Two arms on each side of a rover swing on one axle like scissors, and each carries a bogie. The outer arm's bogie has two wheels; the inner arm's has one, and hinges on the other bogie. Design the outer arm. Datum: the axle's centre.

- Bearing bosses with 46 mm spigots enter it from both sides; their seats are 80 mm apart.
- The bogie turns on a 10 mm pin, 203 mm from the axle. Its sleeve and bushes take 73.4 mm across, and its 45 mm leg swings about 36° either way from square to the arm.
- The inner arm is 60 mm wide, or 73.4 mm over its hub and bushes at the axle, reaches 32 mm round the axle and turns inside this one. The pair must stop after opening 44° from its level stance.
- A plate is welded on later to close the arm's underside.
- A clip for a 9 mm lead sits on a side wall, 154 mm out, on two M3 screws 22 mm apart.
- Up to 1.4 kN runs along the arm.
- Two a year, for dusty ground.

A folded channel gives both pin supports in one piece: 3 mm 5052-H32, laser-cut, with 4 mm inside bends. Its walls stand 74 mm apart inside, which clears the bogie's sleeve and the inner arm.

At the pin, 1.4 kN over two walls is 1,400 / (2 × 10 × 3) = 23 MPa. The pin holes are reamed together after folding, since two separately cut holes would not line up.

The web stops 44 mm short of the pin and has a 9 mm deep round notch, so the leg can swing. Its other end runs 18 mm past the axle, where it meets the inner arm's web at 44° and serves as the stop. Both walls have the clip's M3 threads, so one arm fits either side of the rover. Two 26 mm holes, a window and two 8 mm eyes are also cut in the web.

CAD program (build123d, mm):

```python
"""Front arm, the outer one. The web's outer face lies on z = 0, and z runs toward the open underside; the axle's centre is at x = 0, z = 39, and x runs toward the pin."""

from collections import namedtuple
from math import acos, asin, atan2, cos, degrees, hypot, radians, sin, tan
from build123d import *

TYRE_D = 246
LEG_ANGLE = 45
MAIN_Z = 410
PIVOT_UP = (MAIN_Z - TYRE_D / 2) * sin(radians(LEG_ANGLE))  # each arm stands square to its leg
FRONT_W = 80
FORK_T = 3
FORK_BEND_R = 4
LOBE_R, TIP_R, WEB_RISE = 32, 18, 7
SCISSOR_OPEN = 44
FORK_DEPTH = 44
WEB_NOTCH_R, WEB_NOTCH_DEPTH = 22, 9
WEB_WINDOW, WEB_HOLE_D, WEB_HOLES_X, WEB_EYES = (18, 36, 44), 26, (72, 120), (141, 9, 8)
SADDLE_AT = (154, 29)
SADDLE_SCREW = 11
PIN_D = 10
MAIN_HUB_D = 46
SHEET = 2
BEND_R = 2
PITCH = {3: 0.5, 4: 0.7, 5: 0.8, 6: 1, 8: 1.25}
DOWN = (Align.CENTER, Align.CENTER, Align.MAX)
Bore = namedtuple("Bore", "kind at along d depth through")
Bend = namedtuple("Bend", "face a b angle radius beyond")
BORES = []
BENDS = []


def polar(r, angle):
    return r * cos(radians(angle)), r * sin(radians(angle))


def outline(points, plane=Plane.XY, radius=0):
    """A polygon with rounded corners."""
    twice_area = sum(a[0] * b[1] - a[1] * b[0] for a, b in zip(points, [*points[1:], points[0]]))
    with BuildSketch(plane) as sketch:
        Polygon(*(points if twice_area > 0 else points[::-1]), align=None)
        if radius:
            fillet(sketch.vertices(), radius)
    return sketch.sketch


def belt(circles, plane=Plane.XY):
    """The outline that a belt takes round circles (x, y, r), given counter-clockwise; r = 0 is a corner."""
    runs = []
    for (x, y, r), (u, v, s) in zip(circles, [*circles[1:], circles[0]]):
        out = Vector(polar(1, degrees(atan2(v - y, u - x) - acos((r - s) / hypot(u - x, v - y)))))
        runs.append((Vector(x, y) + out * r, Vector(u, v) + out * s))
    with BuildSketch(plane) as sketch:
        with BuildLine():
            for (a, b), (c, _) in zip(runs, [*runs[1:], runs[0]]):
                Line(a, b)
                if (c - b).length > 1e-6:
                    TangentArc(b, c, tangent=b - a)
        make_face()
    return sketch.sketch


def pierce(face, spots, d, depth):
    """Holes that are cut or printed with the outline, into a face."""
    with Locations(*[face.location * Pos(*spot) for spot in spots]):
        Cylinder(d / 2, depth, align=DOWN, mode=Mode.SUBTRACT)


def drill(face, spots, d, depth, kind="drill", through=True):
    BORES.extend(Bore(kind, face.from_local_coords(spot), -face.z_dir, d, depth, through) for spot in spots)
    pierce(face, spots, d, depth)


def ream(face, spots, d, depth, through=False):
    drill(face, spots, d, depth, "ream", through)
    if not through:
        pierce(face, spots, d - 0.2, depth + 0.7)


def tap(face, spots, m, depth, through=False):
    drill(face, spots, m, depth, "tap", through)
    if not through:
        pierce(face, spots, round(m - PITCH[m], 1), depth + 2.5 * PITCH[m])


def fold(face, a, b, angle, t=SHEET, radius=BEND_R):
    """Bends the sheet that lies on face at its edge a-b (metal on the left) toward +z. Gives the plane beyond, y leading away."""
    a, b, up = face.from_local_coords(a), face.from_local_coords(b), face.z_dir
    along, middle = (b - a).normalized(), (a + b) / 2
    hinge = Axis(middle + up * (t + radius), -along) if angle > 0 else Axis(middle - up * radius, along)
    revolve(Face(Wire.make_polygon([a, b, b + up * t, a + up * t])), hinge, abs(angle))
    turned = [v.rotate(Axis((0, 0, 0), hinge.direction), abs(angle)) for v in (middle - hinge.position, up)]
    BENDS.append(Bend(face, a, b, angle, radius, Plane(hinge.position + turned[0], -along, turned[1])))
    return BENDS[-1].beyond


BOGIE_PIVOT = Vector(0, *polar(PIVOT_UP, LEG_ANGLE)) + Vector(0, 0, TYRE_D / 2)
ARM_L = hypot(BOGIE_PIVOT.Y, MAIN_Z - BOGIE_PIVOT.Z)
ARM_TAPER = degrees(asin((LOBE_R - TIP_R) / ARM_L))
ARM_MAIN, ARM_TIP = (0, LOBE_R + WEB_RISE), (ARM_L * cos(radians(ARM_TAPER)), TIP_R + WEB_RISE)
WEB_START = -(ARM_MAIN[1] - FORK_T) * tan(radians(90 - LEG_ANGLE + ARM_TAPER - SCISSOR_OPEN / 2))
SADDLE_SPOTS = [(0, SADDLE_SCREW), (0, -SADDLE_SCREW)]


def saddle_face(side):
    return Plane((SADDLE_AT[0], side * FRONT_W / 2, SADDLE_AT[1]), (1, 0, 0), (0, side, 0))


width = FRONT_W
main_hole = MAIN_HUB_D
window = True

half, end = width / 2 - FORK_T - FORK_BEND_R, ARM_TIP[0] - FORK_DEPTH
with BuildPart() as part:
    with BuildSketch():
        add(outline([(WEB_START, -half), (end, -half), (end, half), (WEB_START, half)]))
        with Locations(*[(x, 0) for x in WEB_HOLES_X]):
            Circle(WEB_HOLE_D / 2, mode=Mode.SUBTRACT)
        with Locations((end + WEB_NOTCH_R - WEB_NOTCH_DEPTH, 0)):  # the leg swings into it
            Circle(WEB_NOTCH_R, mode=Mode.SUBTRACT)
        if window:
            with Locations((WEB_WINDOW[0], 0)):
                RectangleRounded(*WEB_WINDOW[1:], 4, mode=Mode.SUBTRACT)
            with Locations(*[(WEB_EYES[0], s * WEB_EYES[1]) for s in (1, -1)]):
                Circle(WEB_EYES[2] / 2, mode=Mode.SUBTRACT)
    extrude(amount=FORK_T)
    for side, a, b in ((-1, WEB_START, end), (1, end, WEB_START)):
        fold(Plane.XY, (a, side * half), (b, side * half), 90, FORK_T, FORK_BEND_R)
        cheek = Plane.XZ.offset(-side * (width - FORK_T) / 2)
        extrude(belt([(WEB_START, WEB_RISE, 0), (*ARM_TIP, TIP_R), (*ARM_MAIN, LOBE_R)], cheek), FORK_T / 2, both=True)
    pierce(Plane.XZ.offset(width / 2), [ARM_MAIN], main_hole + 0.3, width)
    ream(Plane.XZ.offset(width / 2), [ARM_TIP], PIN_D, width, through=True)
    if window:  # in both cheeks, so that one arm serves either side
        for side in (1, -1):
            tap(saddle_face(side), SADDLE_SPOTS, 3, FORK_T, through=True)

result = part.part
```
